Base of a table-top air pump unit with mains inside. Coordinates in mm: x from the middle, y to the rear, z up from the table.

- Upper case meets it at z = 18. Outline: sides R170, 290 wide at y = -5; front arc through (0,-90) and (±96,-87); corners cut at 27° from there; rear y = 80. The case wall is thinned from inside to 1.6 there, over a height of 2.8.
- Case bosses end at (±114,-42,60) and (±113,46,90); they take 3 x 12 thread-forming screws from below, up to 26 N each.
- Pump bracket: underside z = 11, 3 mm screws at (-74,58), (-92,-42), (30,-40), (33,-2).
- Power supply: underside z = 11, 2 mm ledge, 3 x 8 screws at (62,-39) and (94,59). It has a spare 4.6 hole at (94,-39), and must not lie flat if reversed.
- Cable clamps: z = 14, at (46,-16) and (46,10).
- Air fitting: 6 mm neck through the front middle, axis z = 18.
- Four feet, 14 x 4; cooling air from below.
- 8,000 a year.

The tray must locate many parts at set heights and stand next to mains, so it is moulded in flame-retardant ABS with 3 mm walls. The sides draw in by 5 mm toward the floor.

The case bosses end 60 and 90 mm up. Hollow wells rise to meet them, so 12 mm screws are enough. Each well has an 8 mm bore at its top, a 2.4 mm seat for the screw head, and 1° of draft that widens it toward the floor.

Smaller bosses, 6.4 mm across at the top with 2.5 mm pilots, carry bracket, supply and clamps. The supply's pilot at (94,59) ends at z = 4, level with the roofs of the foot recesses. A foot at (92,62), opposite the left one, would lie beneath it, and the pilot would pierce the floor. The right rear foot therefore stands at (105,62), which leaves 2.9 mm of plastic between recess and pilot, and 1 mm of floor under the pilot. A 4 mm peg stands 8 mm above the supply's underside. If the supply is turned round it rides on the peg and sits visibly tilted, so the mistake shows before it is screwed down.

A lip 2.5 mm high enters the case with 0.25 mm of play, and is cut away at the air fitting. Two groups of six slots, 18 x 3 mm, admit air. A 0.6 mm groove along the seam hides small mismatch.

CAD program (FreeCAD, mm):

```python
"""Tray."""

import math
import FreeCAD as App
import Part
from FreeCAD import Vector

WALL = 3
UNDERSIDE, SEAM = 3, 18
FRONT = -90
REAR = 80
SIDE_R = 170
SIDES = ((SEAM - 8, 145.2, -5), (50, 143.5, -5), (80, 136, 0), (105, 124, 15), (126, 111, 30))  # z, half width, y of the widest place
FACET_FROM = (96, -87)
FACET_TURN = 27
CREASE_R, TRAY_TUCK, LIP_H, LIP_GAP, REVEAL = 4, 5, 2.5, 0.25, 0.6
PILOT_D, CLEAR_D, BOSS_D = 2.5, 3.4, 6.4  # for 3 mm thread-forming screws
WELLS = ((114, -42, 60), (-114, -42, 60), (113, 46, 90), (-113, 46, 90))  # x, y, top
WELL_D, WELL_WALL = 8, 2.4
FEET = ((94, -71), (-94, -71), (105, 62), (-92, 62))  # the third keeps clear of the supply's pilot
FOOT_D, FOOT_H = 14, 4
VENTS, VENT_L, VENT_W, VENT_PITCH, VENT_COUNT = ((78, 10), (-124, 2)), 18, 3, 8, 6
OUTLET_NECK = 6
DECK_Z = 11
DECK_SCREWS = ((-74, 58), (-92, -42), (30, -40), (33, -2))
SUPPLY_AT = (78, 10)
SUPPLY_HOLES = ((-16, -49), (16, 49))
SUPPLY_KEY = (16, -49)
KEY_D = 4
KEY_H = 8
FLOOR_CLAMPS = {"supply": (46, -16, 14, 180), "pump": (46, 10, 14, 180)}


def tan(degrees):
    return math.tan(math.radians(degrees))


def post(d, z0, z1, draft=0.5):
    """A round post, d across at z0, that grows toward z1 by its draft."""
    height = abs(z1 - z0)
    return Part.makeCone(d / 2, d / 2 + height * tan(draft), height, Vector(0, 0, z0), Vector(0, 0, z1 - z0))


def corner(centre, radius, point, normal, along, inset, r):
    """The rounding between an arc and a straight side: its points on the arc, midway and on the line.

    normal points out of the case, along leads from the middle of the line's chord to the corner.
    """
    reach = (point - centre).dot(normal) - inset - r
    offset = normal * reach + along * math.sqrt((radius - inset - r) ** 2 - reach ** 2)
    middle = centre + offset
    outward = offset * (1 / offset.Length)
    between = outward + normal
    return middle + outward * r, middle + between * (r / between.Length), middle + normal * r


def plan(inset, z):
    """The outline of the case at its seam."""
    sag = FACET_FROM[1] - FRONT
    radius = (FACET_FROM[0] ** 2 + sag ** 2) / (2 * sag)
    half, widest = SIDES[0][1] - 0.2, SIDES[0][2]
    r = max(CREASE_R + 2 - inset, 1)

    front_centre = Vector(0, FRONT + radius, z)
    side_centre = Vector(half - SIDE_R, widest, z)
    facet_from = Vector(FACET_FROM[0], FACET_FROM[1], z)
    turn = math.radians(FACET_TURN)
    facet_along = Vector(math.cos(turn), math.sin(turn), 0)
    facet_normal = Vector(math.sin(turn), -math.cos(turn), 0)

    a1, m1, b1 = corner(front_centre, radius, facet_from, facet_normal, facet_along * -1, inset, r)
    a2, m2, b2 = corner(side_centre, SIDE_R, facet_from, facet_normal, facet_along, inset, r)
    a3, m3, b3 = corner(side_centre, SIDE_R, Vector(0, REAR, z), Vector(0, 1, 0), Vector(1, 0, 0), inset, r)

    right = [
        (a1, m1, b1),
        (b1, b2),
        (b2, m2, a2),
        (a2, Vector(half - inset, widest, z), a3),
        (a3, m3, b3),
    ]
    left = [tuple(Vector(-p.x, p.y, p.z) for p in reversed(points)) for points in reversed(right)]
    rear = (b3, left[0][0])
    front = (left[-1][-1], Vector(0, FRONT + inset, z), a1)
    edges = []
    for points in right + [rear] + left + [front]:
        curve = Part.Arc(*points) if len(points) == 3 else Part.LineSegment(*points)
        edges.append(curve.toShape())
    return Part.Wire(edges)


def band(inset, z0, z1, tuck):
    """The seam's outline from z0 to z1, drawn in by tuck at z1."""
    return Part.makeLoft([plan(inset, z0), plan(inset + tuck, z1)], True, True)


def outlet_notch():
    return Part.makeCylinder(OUTLET_NECK / 2 + 0.1, 12, Vector(0, FRONT - 3, SEAM), Vector(0, 1, 0))


def well(z, grow):
    """A screw well of the tray, z high: its bore, or with grow its outside."""
    return post(WELL_D + 2 * grow, z - WELL_WALL + grow, UNDERSIDE + grow, 1)


def vent(x, y, height):
    """A slot along x, centred on x, y."""
    r = VENT_W / 2
    s = VENT_L / 2 - r
    outline = Part.Wire([
        Part.LineSegment(Vector(x - s, y - r, 0), Vector(x + s, y - r, 0)).toShape(),
        Part.Arc(Vector(x + s, y - r, 0), Vector(x + s + r, y, 0), Vector(x + s, y + r, 0)).toShape(),
        Part.LineSegment(Vector(x + s, y + r, 0), Vector(x - s, y + r, 0)).toShape(),
        Part.Arc(Vector(x - s, y + r, 0), Vector(x - s - r, y, 0), Vector(x - s, y - r, 0)).toShape(),
    ])
    return Part.Face(outline).extrude(Vector(0, 0, height))


def tray_skin():
    """The tray as one solid, with the recesses for its feet."""
    body = band(0, SEAM - REVEAL, UNDERSIDE, TRAY_TUCK)
    body = body.makeFillet(2.5, [e for e in body.Edges if e.CenterOfMass.z < UNDERSIDE + 0.01])
    body = body.fuse(band(REVEAL, SEAM - REVEAL, SEAM, 0.05))  # the groove along the seam
    feet = [Part.makeCylinder(FOOT_D / 2 + 0.3, FOOT_H, Vector(x, y, 0)) for x, y in FEET]
    return body.cut(feet).removeSplitter()


def make_tray():
    floor = UNDERSIDE + WALL
    tray = tray_skin()
    tray = tray.fuse(band(WALL / 2 + LIP_GAP + 0.1, SEAM, SEAM + LIP_H, 0.3)).removeSplitter()
    tray = tray.cut(band(WALL, SEAM, floor, TRAY_TUCK * (SEAM - floor) / (SEAM - UNDERSIDE)))
    tray = tray.cut(band(WALL, SEAM, SEAM + LIP_H, -0.05))

    added, removed = [], []
    for x, y, z in WELLS:
        added.append(well(z, WELL_WALL).translated(Vector(x, y, 0)))
        removed.append(well(z, 0).translated(Vector(x, y, 0)))
        removed.append(Part.makeCylinder(CLEAR_D / 2, z, Vector(x, y, 0)))
    for x, y, z, *_ in (*[(*at, DECK_Z) for at in (*DECK_SCREWS, *SUPPLY_SCREWS)], *FLOOR_CLAMPS.values()):
        added.append(post(BOSS_D, z, floor - 1).translated(Vector(x, y, 0)))
        removed.append(Part.makeCylinder(PILOT_D / 2, z - UNDERSIDE - 1, Vector(x, y, UNDERSIDE + 1)))

    key_x, key_y = SUPPLY_AT[0] + SUPPLY_KEY[0], SUPPLY_AT[1] + SUPPLY_KEY[1]
    key_tip = DECK_Z + KEY_H - 1
    key = Part.makeCone(KEY_D / 2 + 0.15, KEY_D / 2, key_tip - UNDERSIDE - 1, Vector(key_x, key_y, UNDERSIDE + 1))
    added.append(key.fuse(Part.makeCone(KEY_D / 2, KEY_D / 2 - 0.6, 1, Vector(key_x, key_y, key_tip))))

    for x, y in VENTS:
        for i in range(VENT_COUNT):
            removed.append(vent(x, y + (i - (VENT_COUNT - 1) / 2) * VENT_PITCH, floor))

    tray = tray.fuse(added).removeSplitter()
    tray = tray.cut(removed)
    tray = tray.cut(outlet_notch())
    tray = tray.cut(Part.makeBox(2 * OUTLET_NECK, 8, LIP_H, Vector(-OUTLET_NECK, FRONT, SEAM)))
    return tray.removeSplitter()


SUPPLY_SCREWS = [(SUPPLY_AT[0] + x, SUPPLY_AT[1] + y) for x, y in SUPPLY_HOLES]

result = make_tray()
Part.show(result)
```
